The hollow arm of a welding robot has a round opening where its cable conduit comes out. The part asked for closes that opening and holds the conduit's fitting.

- Arm: a flat machined pad, 74 mm square with 11 mm corners, round a 56 mm opening. Four M5 threads, 11 mm deep, lie on a 56 mm square about the same centre.
- Fitting: M40×1.5 at the centre, with 12 mm of thread below its shoulder. It is held by a nut 4 mm thick and 45 mm across flats, which lies inside the opening.
- The conduit flexes with every arm movement and tugs at the fitting.
- Workshop air, some spatter.
- Yearly need: 300.

Everything here lies in one plane, so a flat laser-cut plate does the job. I take 3 mm DC01 steel. With the 4 mm nut it uses 7 of the fitting's 12 mm of thread, and it is stiff across an opening of only 56 mm.

The plate is 72 mm square with 10 mm corners. That leaves 1 mm of the pad visible all round and at least 8 mm of overlap beside the opening. The centre hole is 40.5 mm, so the M40 thread drops through and the nut clamps the plate against the fitting's shoulder. Four 5.5 mm holes take the M5 screws, with more than 16 mm of metal between each and the centre hole. The plate is tumbled to take off the cut edges and then powder coated against rust.

The part in FreeCAD (millimetres):

```python
"""Outlet plate."""

import FreeCAD as App
import Part
from FreeCAD import Vector


def corners(w, h):
    return [(w / 2, h / 2), (-w / 2, h / 2), (-w / 2, -h / 2), (w / 2, -h / 2)]


CLEAR = {3: 3.4, 4: 4.5, 5: 5.5, 6: 6.6, 8: 9, 10: 11, 12: 13.5, 24: 26}
TRUNK_THREAD = 40
ARM_PLATE, ARM_PLATE_T = (72, 72, 10), 3
ARM_PLATE_SCREWS = corners(ARM_PLATE[0] - 16, ARM_PLATE[1] - 16)


def rounded(w, h, r, t):
    """A rectangular plate with round corners."""
    box = Part.makeBox(w, h, t, Vector(-w / 2, -h / 2, 0))
    upright = [e for e in box.Edges if abs(e.CenterOfMass.z - t / 2) < 1e-6]
    return box.makeFillet(r, upright)


def rod(d, start, end, spot=(0, 0)):
    """A cylinder along the z axis."""
    return Part.makeCylinder(d / 2, end - start, Vector(*spot, start))


hole = TRUNK_THREAD + 0.5

plate = rounded(*ARM_PLATE, ARM_PLATE_T)
holes = [rod(CLEAR[5], -1, ARM_PLATE_T + 1, spot) for spot in ARM_PLATE_SCREWS]
holes.append(rod(hole, -1, ARM_PLATE_T + 1))

result = plate.cut(holes)
Part.show(result)
```
